This is the fixed column of a SCARA robot. Datum: mounting face and shoulder axis; front is -y. 400 a year, indoors.
- Stand: M12 bolts on a 200 mm square, 6 mm locating pins at (±110, 64), and a fence along the front.
- Shoulder drive: 200 mm ring seated at z 365, sixteen M5 on a 186 mm circle, 4 mm dowel at 101.25°. Below it hang a 175 mm flange to z 343, then a 146 mm motor, which narrows to 127 mm below z 295 and ends at z 234; a 77 mm cap reaches z 200, and plugs reach z 156.
- Stop post: foot 60 x 30 x 16 mm, top at z 386, centred at (0, 120), two M8 at x ±21. A rubber sleeve, 5 mm thick where the arm strikes, is its only buffer.
- M4-screwed covers: front 128 x 184 mm at y -74, mid-height z 146; sides 88 x 80 mm at x ±90, centre (y 5, z 75); rear 160 x 170 and 160 x 110 mm at y 135, mid-heights z 125 and 272.
- Hoisting jig: four M10 at y 135, x ±88, z 215 and 355.
- Loads: 450 N m tilt, 400 N m about the axis, 470 J on the post.

The base must be stiff, hollow and open on four sides, with many seats at odd heights. At 400 a year a sand casting in A356 gives that shape, and only the seats are machined.

The column is 200 mm across, like the ring it carries, with 22 mm walls round the motor. The foot is 240 mm square, just enough to put the bolts in its corners. It stands on four pads 62 mm wide, the rear two 15 mm longer to reach under the rear box, so only these need milling flat. The bolt seats are cut in from the sides at 23 mm height.

A 175.4 mm bore lets the drive drop in from above with 0.2 mm a side. The rear rises to z 386 to carry the stop post. Its foot lies in a slot 60.15 mm wide and 16 mm deep, whose walls take the blow instead of the two M8 screws. Against a rigid stop on the arm, they don't hold the full 470 J: the sleeve gives about 2.5 mm, so the mean force is 188 kN. The foot's 5 mm corners leave 20 x 16 mm of its flank to bear, so that is 588 MPa, and A356-T6 yields near 200 MPa. A sliding post finds no guide here, as the box's wall is 31 mm thick at the post and the foot fills 30 mm of it; dampers beside a fixed post would cost the arm over 5° at each end of its ±170°.

So the travel is asked of the first arm's designer: the arm's stop is to slide 20 mm either way in the arm's underside, against steel crush tubes that yield at 30 kN, with a first peak of 45 kN at most, and are renewed after such a blow. A 50 mm foot with 32 mm tubes on both sides takes 114 mm of the arm's 150 mm width. The tubes absorb 600 J, enough for the 470 J and for the 67 J of a drive that still pushes with 400 N m; the arm runs on by up to 9.5° meanwhile. The slot's wall then bears 94 MPa, and 141 MPa at the peak, so the post and its slot stay fixed. They hold only with that stop in the arm, so neither part is released without the other.

A machined strip, 150 mm long, on the front edge meets the fence. The room narrows low down, to keep metal behind the side recesses that free the rear bolts.

The part in build123d (millimetres):

```python
"""Base."""

import functools
import math
from build123d import *

PITCH = {3: 0.5, 4: 0.7, 5: 0.8, 6: 1, 8: 1.25, 10: 1.5, 12: 1.75}
DRAFT, CAST_FILLET = 1.2, 4  # castings: degrees, inside corners
PILOT_PLAY = 0.15
FOOT, FOOT_R, FOOT_H, FOOT_EDGE = 240, 19, 24, 3  # side, corner, height, rounded edge
PAD, PAD_H = 62, 3  # corner pads under the foot
BOLT_PITCH = 200
BOLT_HOLE = 16
BOLT_SEAT = 23
SEAT_IN = 86
PIN_AT, PIN_D = (110, 64), 6  # pilot holes for the user's locating pins
STRIP_W, STRIP_Z, STRIP_Y = 150, (5, 21), -123.5  # machined reference strip
COLUMN_R, COLUMN_TOP, COVE = 100, 365, 6
BOX_BACK, BOX_TOP, BOX_FRONT, BOX_RELIEF, BOX_EDGE = 135, 386, 62, 104, 4
LIFT_HOLES, LIFT_THREAD = [(x, z) for x in (-88, 88) for z in (215, 355)], (10, 20)  # for the lifting jig, in the rear face
BASE_WALL, BASE_FLOOR, ROOM_TOP, ROOM_FRONT = 22, 30, 345, -65
ROOM_STEPS = ((140, 68), (250, 78))  # height and half width of the room behind the recesses
BASE_BORE, BASE_BORE_Z = 175.4, 333
DOOR_Z = (54, 238)
DOOR_Y = -74
DOOR_GAP = 2
DOOR_SCREWS = [(x, z) for x in (-56, 56) for z in (67, 146, 225)]
DOOR_WINDOW = (88, 156)
SIDE_X, SIDE_FLOOR, SIDE_Z, RECESS_X, RECESS_Y, RECESS_TOP = 90, 88.5, (32, 119), 85, (50, 118), 130
PLATE_SIZE = (88, 80)
PLATE_AT = (5, 75)
PLATE_SCREWS = [(y, z) for y in (-35, 35) for z in (-31, 11)]
SIDE_WINDOW = (46, 56)
PANEL_SIZE = (160, 170)
PANEL_Z = 125
PANEL_SCREWS = [(x, z) for x in (-73, 73) for z in (-77, 0, 77)]
HATCH_SIZE, HATCH_Z = (160, 110), 272  # battery cover
HATCH_SCREWS = [(x, z) for x in (-73, 73) for z in (-47, 47)]
PANEL_LAP = 16
RING_PCD = 186
RING_N = 16
RING_START = 0
DOWEL = (4, 12)
DOWEL_HOLE = 8
RING_DOWEL = 101.25
STOP_R = 120
STOP_SCREW = 8
POST = dict(plate=(30, 60, 16), tooth=(24, 13.6, 13), holes=[(0, -21), (0, 21)], flare=8.5)  # the stop post; only its plate and holes shape the base
POST_THREAD = 24
UP = (Align.CENTER, Align.CENTER, Align.MIN)
DOWN = (Align.CENTER, Align.CENTER, Align.MAX)
TIGHT = 0.03


def tan(degrees):
    return math.tan(math.radians(degrees))


def polar(r, degrees):
    return r * math.cos(math.radians(degrees)), r * math.sin(math.radians(degrees))


def bolt_circle(pcd, n, start=0):
    return [polar(pcd / 2, start + k * 360 / n) for k in range(n)]


def drill_depth(d, thread):
    """Blind holes are drilled three pitches deeper than their thread."""
    return thread + 3 * PITCH[d]


def tapped(d, thread):
    """A blind tapped hole, down from each current location."""
    Cylinder(d / 2, thread, align=DOWN, mode=Mode.SUBTRACT)
    Cylinder((d - PITCH[d]) / 2, drill_depth(d, thread), align=DOWN, mode=Mode.SUBTRACT)


def sunk(d, depth):
    """A flat-bottomed hole, down from each current location."""
    Cylinder(d / 2, depth, align=DOWN, mode=Mode.SUBTRACT)


def facing(point, normal):
    """A location at the point whose z looks along the normal."""
    return Plane(origin=point, z_dir=normal).location


def outline(rows, plane=Plane.XY):
    """A face through rows of x, y and corner radius."""
    with BuildSketch() as sketch:
        Polygon(*[r[:2] for r in rows], align=None)
        for x, y, r in rows:
            if r:
                fillet(sketch.vertices().sort_by_distance((x, y, 0))[0], r)
    face = sketch.face()
    return plane * (face if face.normal_at().Z > 0 else -face)


def inset(rows, wall, least=0.5):
    """An anticlockwise outline, moved inward by the wall; its corners keep the least radius."""
    moved = []
    for before, (x, y, r), after in zip(rows[-1:] + rows, rows, rows[1:] + rows[:1]):
        a, b = Vector(x - before[0], y - before[1]).normalized(), Vector(after[0] - x, after[1] - y).normalized()
        way = Vector(-a.Y - b.Y, a.X + b.X) * (wall / (1 + a.dot(b)))
        moved.append((x + way.X, y + way.Y, r and max(r - math.copysign(1, a.cross(b).Z) * wall, least)))
    return moved


def level(z):
    return Plane.XY.offset(z)


def oblong(w, h, r, x=0, y=0):
    return [(x + a * w / 2, y + b * h / 2, r) for a, b in ((1, -1), (1, 1), (-1, 1), (-1, -1))]


def drawn_sideways(rows, half, draft=DRAFT):
    """An outline in y and z that narrows both ways along x, as the base is drawn from the sand."""
    slim = inset(rows, half * tan(draft))
    with BuildPart() as body:
        loft([outline(slim, Plane.YZ.offset(-half)), outline(rows, Plane.YZ), outline(slim, Plane.YZ.offset(half))], ruled=True)
    return body.part


def side_recess():
    """The flat for the side plate, and the deeper recess that frees the rear bolt, on the +x side."""
    (low, high), (front, back), out = SIDE_Z, RECESS_Y, COLUMN_R + COVE + 1
    rise = (RECESS_TOP - high) * (out - SIDE_FLOOR) / (COLUMN_R - SIDE_FLOOR)
    with BuildPart() as recess:
        loft([outline([(-70, low, 0), (front + 5, low, 0), (front + 5, high, 0), (-70, high, 0)], Plane.YZ.offset(SIDE_FLOOR)),
              outline([(-71, low - 1, 0), (front + 6, low - 1, 0), (front + 6, high + rise, 0), (-71, high + rise, 0)], Plane.YZ.offset(out))], ruled=True)
        add(recess.part.intersect(Pos(0, 0, RECESS_TOP) * Solid.make_box(out, 200, 200).translate((0, -100, -200))), mode=Mode.REPLACE)
        deep = [(front, FOOT_H + 1.5, 0), (back, FOOT_H + 1.5, 0), (back, RECESS_TOP + 0.5, 3), (front, RECESS_TOP + 0.5, 3)]
        loft([outline(deep, Plane.YZ.offset(RECESS_X)), outline(inset(deep, -1), Plane.YZ.offset(out))], ruled=True)
    return recess.part


@functools.cache
def base_skin(stock=0):
    """The base's outside; with stock, as it is cast."""
    half, crest = FOOT / 2, FOOT / 2 * tan(DRAFT)
    back, top = BOX_BACK + stock + crest, BOX_TOP + stock + crest
    with BuildPart() as foot:
        add(drawn_sideways([(-half - crest, -stock - crest, 0), (half + crest, -stock - crest, 0), (half + crest, FOOT_H + crest + 0.5, FOOT_EDGE + crest), (-half - crest, FOOT_H + crest + 0.5, FOOT_EDGE + crest)], half + 1))
        extrude(outline(oblong(FOOT, FOOT + 2 * crest + 1, FOOT_R), level(-10)), 50, mode=Mode.INTERSECT)
    with BuildPart() as column:
        extrude(outline([(COLUMN_R, -COLUMN_R, COLUMN_R - 0.01), (COLUMN_R, back + 1, 0), (-COLUMN_R, back + 1, 0), (-COLUMN_R, -COLUMN_R, COLUMN_R - 0.01)], level(-10)), top + 20)
        step, low = COLUMN_TOP + stock + crest, -stock - crest
        add(drawn_sideways([(-half, low, 0), (back, low, 0), (back, top, 0), (BOX_FRONT - stock - crest, top, 0), (BOX_FRONT - stock - crest, step, 0), (-half, step, 0)], half + 1), mode=Mode.INTERSECT)
    with BuildPart() as skin:
        add([foot.part, column.part])
        with BuildSketch(Plane.XZ) as cove:
            Polygon((COLUMN_R - 1, FOOT_H - 2), (COLUMN_R + COVE, FOOT_H - 2), (COLUMN_R + COVE, FOOT_H + 0.5), (COLUMN_R + COVE / 3, FOOT_H + COVE / 2), (COLUMN_R - 1, FOOT_H + 2 * COVE), align=None)
            fillet(cove.vertices().sort_by_distance((COLUMN_R + COVE / 3, FOOT_H + COVE / 2, 0))[0], COVE)
        revolve(axis=Axis.Z)
        add([side_recess(), mirror(side_recess(), Plane.YZ, mode=Mode.PRIVATE)], mode=Mode.SUBTRACT)
        for side in (-1, 1):  # pads for the side plates
            pad = oblong(*PLATE_SIZE, 8, *PLATE_AT)
            loft([outline(pad, Plane.YZ.offset(side * (SIDE_FLOOR - 8))), outline(inset(pad, 0.4), Plane.YZ.offset(side * SIDE_X))], ruled=True)
        strip = [(STRIP_Y - stock / 2 - crest * bool(stock), STRIP_Z[0], 0), (-half + 4, STRIP_Z[0], 0), (-half + 4, STRIP_Z[1], 0), (STRIP_Y - stock / 2 - crest * bool(stock), STRIP_Z[1], 0)]
        add(drawn_sideways(strip, STRIP_W / 2))
    return skin.part


def base_room():
    """The hollow of the base, narrower behind the side recesses and the front cover."""
    back, r, z = BOX_BACK - BASE_WALL, COLUMN_R - BASE_WALL, BASE_FLOOR
    with BuildPart() as room:
        for top, half in ROOM_STEPS:
            extrude(outline([(half, ROOM_FRONT, half - 30), (half, back, 8), (-half, back, 8), (-half, ROOM_FRONT, half - 30)], level(z)), top - z)
            z = top
        extrude(outline([(r, -r, r - 0.01), (r, back, 8), (-r, back, 8), (-r, -r, r - 0.01)], level(z)), ROOM_TOP - z)
        fillet(room.faces().sort_by(Axis.Z)[0].edges(), CAST_FILLET)
    return room.part


def base_windows():
    """Each opening: its outline, the plane at the room's wall, and the way out."""
    back, door_z = BOX_BACK - BASE_WALL, sum(DOOR_Z) / 2
    rear = [(oblong(w - 2 * PANEL_LAP, h - 2 * PANEL_LAP, 8, 0, z), Plane.XZ.offset(9 - back), (0, 1, 0)) for (w, h), z in ((PANEL_SIZE, PANEL_Z), (HATCH_SIZE, HATCH_Z))]
    sides = [(oblong(*SIDE_WINDOW, 8, *PLATE_AT), Plane.YZ.offset(s * (ROOM_STEPS[0][1] - 4)), (s, 0, 0)) for s in (-1, 1)]
    return [(oblong(*DOOR_WINDOW, 8, 0, door_z), Plane.XZ.offset(-ROOM_FRONT - 12), (0, -1, 0)), *rear, *sides]


REAR_SCREWS = [(x, PANEL_Z + z) for x, z in PANEL_SCREWS] + [(x, HATCH_Z + z) for x, z in HATCH_SCREWS]
BOLTS = [(x, y) for x in (-BOLT_PITCH / 2, BOLT_PITCH / 2) for y in (-BOLT_PITCH / 2, BOLT_PITCH / 2)]
SEAT_W, SEAT_R = 32, 4
POST_AT = Pos(0, STOP_R, BOX_TOP) * Rot(0, 0, 90)

with BuildPart() as base:
    add(base_skin(3))
    add(base_room(), mode=Mode.SUBTRACT)
    for rows, plane, way in base_windows():
        extrude(outline(rows, plane), 60, dir=way, mode=Mode.SUBTRACT)
    # underside: four pads
    split(bisect_by=Plane.XY)
    Box(FOOT - 2 * PAD, 2 * FOOT, PAD_H, align=UP, mode=Mode.SUBTRACT)
    Box(2 * FOOT, FOOT - 2 * PAD, PAD_H, align=UP, mode=Mode.SUBTRACT)
    with Locations(*[(x, y, FOOT_H + 8) for x, y in BOLTS]):
        sunk(BOLT_HOLE, 2 * FOOT_H)
    with Locations(*[(s * PIN_AT[0], PIN_AT[1], FOOT_H + 4) for s in (-1, 1)]):
        sunk(PIN_D, 2 * FOOT_H)
    for x, y in BOLTS:  # bolt seats, milled from the side
        with BuildSketch(Plane.YZ.offset(math.copysign(SEAT_IN, x))):
            with Locations((y, BOLT_SEAT + SEAT_R)):
                SlotOverall(SEAT_W, 2 * SEAT_R)
        extrude(amount=math.copysign(FOOT / 4, x), mode=Mode.SUBTRACT)
    # top: seat of the ring, and the rear box
    split(bisect_by=level(BOX_TOP), keep=Keep.BOTTOM)
    split(bisect_by=Plane.XZ.offset(-BOX_BACK))
    extrude(outline([(-FOOT, COLUMN_TOP, 0), (BOX_FRONT, COLUMN_TOP, BOX_EDGE), (BOX_FRONT, BOX_TOP + 5, 0), (-FOOT, BOX_TOP + 5, 0)], Plane.YZ), FOOT, both=True, mode=Mode.SUBTRACT)
    fillet(base.faces().sort_by(Axis.Z)[-1].edges(), BOX_EDGE)
    with Locations((0, 0, BOX_TOP)):
        sunk(2 * BOX_RELIEF, BOX_TOP - COLUMN_TOP)
        sunk(BASE_BORE, BOX_TOP - BASE_BORE_Z)
    with Locations(*[(x, y, COLUMN_TOP) for x, y in bolt_circle(RING_PCD, RING_N, RING_START)]):
        tapped(5, 13)
    with Locations((*polar(RING_PCD / 2, RING_DOWEL), COLUMN_TOP)):
        sunk(DOWEL[0] - TIGHT, DOWEL_HOLE)
    with Locations(POST_AT):  # the slot for the stop post runs right across the box's wall
        Box(2 * POST["plate"][0], POST["plate"][1] + PILOT_PLAY, POST["plate"][2], align=DOWN, mode=Mode.SUBTRACT)
        with Locations(*[(x, y, -POST["plate"][2]) for x, y in POST["holes"]]):
            tapped(STOP_SCREW, POST_THREAD)
    # front: recess of the cover, and the reference strip
    with Locations((0, DOOR_Y, sum(DOOR_Z) / 2)):
        Box(FOOT, 40, DOOR_Z[1] - DOOR_Z[0] + 2 * DOOR_GAP, align=(Align.CENTER, Align.MAX, Align.CENTER), mode=Mode.SUBTRACT)
    with Locations(*[facing((x, DOOR_Y, z), (0, -1, 0)) for x, z in DOOR_SCREWS]):
        tapped(4, 8)
    split(bisect_by=Plane.XZ.offset(-STRIP_Y), keep=Keep.BOTTOM)
    # rear face and side pads
    with Locations(*[facing((x, BOX_BACK, z), (0, 1, 0)) for x, z in REAR_SCREWS]):
        tapped(4, 9)
    with Locations(*[facing((x, BOX_BACK, z), (0, 1, 0)) for x, z in LIFT_HOLES]):
        tapped(*LIFT_THREAD)
    for s in (-1, 1):
        with Locations(*[facing((s * SIDE_X, PLATE_AT[0] + y, PLATE_AT[1] + z), (s, 0, 0)) for y, z in PLATE_SCREWS]):
            tapped(4, 9)

result = base.part
```
